Where one drone arm divides into two folding arms, a fork joins them. We need 16,000 a year. Datum: fork centre, x outward along the inner arm, z up.

- The inner tube, 36 mm outside, ends at x = -14.
- A 2 mm plate lies on top and another below, inner faces at z = ±21. Both have a 10 mm centring hole at x = 8 and 3.4 mm holes at (-35, 0), (-21, 0), (-25.5, ±15) and (-8, 0). They carry the outer arms' pivots at (3.4, ±28.9).
- Open, the outer arms point 42.5 degrees to each side. Each shuts against the fork, filling the half nearer its pivot. A sleeve then wedges both on a cone, 38 mm across at 32 mm along that arm and 36.6 at 44.
- Two 7 mm leads pass through and part here.
- Some forks carry an aerial with an M6 stud, from below at x = 8.

Each outer arm lifts 50 N at 425 mm. Rain gets in.

Two angled half shells, a tube socket and plate seats in one piece call for moulding. I choose PA6-GF30 for its stiffness.

Each tongue is a half shell, 19 mm outside and 14.8 mm inside in radius. It supplies its half of the cone and leaves the middle open for the leads. At 32 mm along the arm the moment is 50 N x 393 mm = 19.6 N m. Even alone, the half shell would see only 12 MPa.

The socket takes 28 mm of tube, with a little taper for the slide and for glue. Ribs run round it up to the plate seats, in place of a thick block. Stubs of 9.8 mm centre the plates.

Tube and fork are drilled together in a jig, so the two through bolts line up. The top plate's three screws get tapped M3 holes. The tapped M6 hole underneath takes the aerial; without one it drains the fork.

The model, in CadQuery:

```python
"""Fork."""

import math
import cadquery as cq

DRAFT = 0.6
M3_CLEAR = 3.4
PILOT = 2.4  # moulded, then drilled to 2.5 and tapped M3
WHEELBASE = 1500
FORK_R = 380
ROTOR_AHEAD = WHEELBASE / 2 * math.cos(math.radians(22.5)) - FORK_R
ROTOR_ASIDE = WHEELBASE / 2 * math.sin(math.radians(22.5))
SPREAD = math.degrees(math.atan2(ROTOR_ASIDE, ROTOR_AHEAD))
INNER_D = 36
INNER_TO = FORK_R - 14
FORK_H, FORK_BACK, FORK_PLATE_T = 21, -42, 2
FORK_BOLTS = [-35, -21]
PLATE_BOLTS = [(-25.5, -15), (-8, 0), (-25.5, 15)]
FORK_BOSS, FORK_BOSS_D = 8, 10
LOCK_FROM = 32
TONGUE_TO = 44
CONE_BIG, CONE_SMALL, WIRE_WAY = 19, 18.3, 14.8  # radii


def lean(depth, angle=DRAFT):
    return depth * math.tan(math.radians(angle))


def both_ends(half):
    """An outline from its half at v > 0."""
    return [*half, *[(u, -v) for u, v in reversed(half)]]


def inset(points, distance):
    """An anticlockwise outline moved inwards, with its corners kept sharp."""
    corners = [cq.Vector(u, v) for u, v in points]
    moved = []
    for a, b, c in zip([corners[-1], *corners[:-1]], corners, [*corners[1:], corners[0]]):
        before, after = (b - a).normalized(), (c - b).normalized()
        p = b + (after - before) * (distance / before.cross(after).z)
        moved.append((p.x, p.y))
    return moved


def pad(w, h, x, z, depth):
    """A block that narrows from y = 0 to both sides by the draft."""
    return cq.Workplane("XZ").center(x, z).rect(w, h).extrude(depth, both=True, taper=DRAFT)


def turned(profile, angle=360):
    """Revolves a profile of (x, radius) about the x axis."""
    return cq.Workplane("XZ").polyline(profile).close().revolve(angle, (0, 0, 0), (1, 0, 0))


def tapered_hole(x, y, z, way, d, depth, draft):
    return cq.Solid.makeCone(d / 2, d / 2 - lean(depth, draft), depth, cq.Vector(x, y, z), cq.Vector(0, 0, way))


def blind_hole(x, y, z, d, depth, core, core_depth):
    """A blind hole, tapped or reamed to d, that ends in the drill's point."""
    profile = [(0, 0), (d / 2, 0), (d / 2, -depth), (core / 2, -depth), (core / 2, -core_depth), (0, -core_depth - 0.3 * core)]
    return cq.Workplane("XZ", origin=(x, y, z)).polyline(profile).close().revolve(360, (0, 0, 0), (0, 1, 0))


def fork_socket():
    return turned([(FORK_BACK, 0), (FORK_BACK, INNER_D / 2 + 0.32), (INNER_TO - FORK_R, INNER_D / 2 + 0.04), (INNER_TO - FORK_R, 15), (-9, 14.9), (-9, 0)])


drilled = True

# the half shell that the outer arm shuts against
tongue = turned([(-2, WIRE_WAY), (-2, CONE_BIG), (LOCK_FROM, CONE_BIG), (TONGUE_TO, CONE_SMALL), (TONGUE_TO, WIRE_WAY)], 180)

part = (
    tongue.rotate((0, 0, 0), (0, 0, 1), SPREAD)
    .intersect(cq.Workplane("XY").box(200, 100, 100, centered=(True, False, True)))
    .mirror("XZ", union=True)
    .union(turned([(FORK_BACK, 0), (FORK_BACK, 20.6), (-10.6, 20.6), (-10, 14), (-10, 0)]))
)
for x, reach in ((-32.5, 22), (-18.5, 23), (-12.4, 24)):  # ribs round the socket
    part = part.union(pad(2.8, 2 * FORK_H - 1, x, 0, reach))
for z in (-7, 7):
    part = part.union(pad(20.5, 2.4, -22.25, z, 21.5))

# seats of the two plates
seat = [(-50, 17.6), (-7, 17.6), (-3, 16.4), (40, 16.4), (40, 19.3), (29, 19.3), (28.5, FORK_H), (26, FORK_H), (25.5, 19.3), (0, 19.3), (-4, FORK_H), (-50, FORK_H)]
web = (
    cq.Workplane("XZ")
    .polyline(seat)
    .close()
    .workplane(offset=25)
    .polyline(inset(seat, lean(25)))
    .close()
    .loft(ruled=True)
    .mirror("XZ", union=True)
    .intersect(cq.Workplane("XY").polyline(both_ends([(FORK_BACK, 9), (-12, 19), (-3, 19), (14, 12), (30, 7)])).close().extrude(30))
    .union(cq.Workplane("XY", origin=(FORK_BOSS, 0, FORK_H - 3)).circle((FORK_BOSS_D - 0.2) / 2).extrude(FORK_PLATE_T + 4))
)
part = part.union(web).union(web.mirror("XY"))

# bosses of the top plate's screws
part = part.union(pad(6.2, 9.9, PLATE_BOLTS[0][0], FORK_H - 5, 18.2))
part = part.union(pad(6.4, 3, PLATE_BOLTS[1][0], FORK_H - 4.4, 3.5))

part = part.cut(fork_socket())
for way in (1, -1):
    part = part.cut(tapered_hole(FORK_BOSS, 0, way * (FORK_H + FORK_PLATE_T + 1), -way, 4.8, 6.5, 1))
for x, y in PLATE_BOLTS[::2]:
    part = part.cut(tapered_hole(x, y, FORK_H, -1, PILOT, 7, DRAFT))
if drilled:
    below = cq.Workplane("XY", origin=(0, 0, -30))
    part = part.cut(below.pushPoints([(x, 0) for x in FORK_BOLTS]).circle(M3_CLEAR / 2).extrude(60))
    for x, y in PLATE_BOLTS:
        part = part.cut(blind_hole(x, y, FORK_H, 3, 7, 2.5, 7.8))
    # M6 for an aerial, else a drain
    part = part.cut(cq.Workplane("XY", origin=(FORK_BOSS, 0, -30)).circle(3).extrude(20))

result = part
```
